A spraying drone stands on four legs. This one serves the rear right corner and, turned half round, the front left. Datum: the ground under the machine's centre, x to the left, y to the rear, z up.

- Top: round sockets for a 25 mm leg, upright at (−130, 130). The body's socket spans z 295 to 325, with an M5 cross bolt along x at z 308. The carrier's spans z 248 to 291, with one at z 282.
- Foot: centre at (−179, 215, 11). Its socket takes the leg's end 16 mm up the leg from there, with an M5 cross bolt at 33 mm, square to the leg and to y.
- A tank rail bolts on with M6, in the same direction, where the leg passes z 134.
- The tank's flank reaches y 119 at z 205; stay clear of it.
- Hard landing: 568 N upward, up to 52 mm fore or aft of the foot's centre.
- Fertiliser and pesticide splash. No welding is available.
- 6,000 a year.

At worst a landing pushes up 146 mm sideways from the upright sockets, and bends the leg with 568 N × 146 mm = 83 N·m. A 25 x 1.5 mm tube has a section modulus of 614 mm³ and sees 135 MPa, about half the yield of 6061-T6.

One tube with one bend does the whole job and needs no weld. It runs straight down to a knee at z 232, then leans 24° outward and rearward to the foot, which takes it away from the tank's flank. The bend radius is 75 mm, three diameters. The tube is bent soft and aged afterwards, since the hardened alloy could crack.

Four cross holes follow in a jig after bending, so their places do not depend on the bend's accuracy: 5.5 mm for the three M5 bolts and 6.6 mm for the rail's M6. The tube is anodised against splashes.

The model, in FreeCAD:

```python
"""Mirrored leg."""

import math
import FreeCAD as App
import Part
from FreeCAD import Vector

ARM_Z = 350
CLEAR = {3: 3.4, 4: 4.5, 5: 5.5, 6: 6.6}
FRAME_H = 25
LEG_XY, LEG_D, LEG_WALL, LEG_KNEE_Z, LEG_BEND_R, LEG_LEAN, LEG_HEADING = 130, 25, 1.5, 232, 75, 24, 60
LEG_BOLT_Z = (308, 282)
FOOT_D = 22
FOOT_SOCKET = (16, 46)
FOOT_BOLT = 33
RAIL_Z = 134
sin, cos = (lambda a, f=f: f(math.radians(a)) for f in (math.sin, math.cos))
X = Vector(1, 0, 0)
Y = Vector(0, 1, 0)
KNEE = Vector(LEG_XY, LEG_XY, LEG_KNEE_Z)
LEG_WAY = Vector(sin(LEG_LEAN) * cos(LEG_HEADING), sin(LEG_LEAN) * sin(LEG_HEADING), -cos(LEG_LEAN))
LEG_OUT = Y.cross(LEG_WAY * -1).normalize()  # square to the leg and to its foot


def on_leg(z):
    return KNEE + LEG_WAY * ((z - KNEE.z) / LEG_WAY.z)


FOOT_AT = on_leg(FOOT_D / 2)


def cross_hole(middle, way, d, length):
    return Part.makeCylinder(d / 2, length, middle - way * (length / 2), way)


def bent_rod(points, radius, d):
    top, knee, end = points
    way_in = (knee - top).normalize()
    way_out = (end - knee).normalize()
    angle = way_in.getAngle(way_out)
    setback = radius * math.tan(angle / 2)
    bend_start = knee - way_in * setback
    bend_end = knee + way_out * setback
    axis = way_in.cross(way_out).normalize()
    centre = bend_start + axis.cross(way_in) * radius

    disc = Part.Face(Part.Wire(Part.makeCircle(d / 2, top, way_in)))
    upper = disc.extrude(bend_start - top)
    disc = disc.translated(bend_start - top)
    bend = disc.revolve(centre, axis, math.degrees(angle))
    disc = disc.rotated(centre, axis, math.degrees(angle))
    lower = disc.extrude(end - bend_end)
    return upper.multiFuse([bend, lower]).removeSplitter()


def bent_tube(points, radius, d, wall):
    return bent_rod(points, radius, d).cut(bent_rod(points, radius, d - 2 * wall))


LEG_PATH = [Vector(LEG_XY, LEG_XY, ARM_Z - FRAME_H), KNEE, FOOT_AT - LEG_WAY * FOOT_SOCKET[0]]
LEG_HOLES = [*((Vector(LEG_XY, LEG_XY, z), X, CLEAR[5]) for z in LEG_BOLT_Z), (on_leg(RAIL_Z), LEG_OUT, CLEAR[6]), (FOOT_AT - LEG_WAY * FOOT_BOLT, LEG_OUT, CLEAR[5])]


def make_leg():
    """Rear left and front right."""
    leg = bent_tube(LEG_PATH, LEG_BEND_R, LEG_D, LEG_WALL)
    for at, way, d in LEG_HOLES:
        leg = leg.cut(cross_hole(at, way, d, LEG_D + 4))
    return leg


def make_mirrored_leg():
    return make_leg().mirror(Vector(0, 0, 0), X)


result = make_mirrored_leg()
Part.show(result)
```
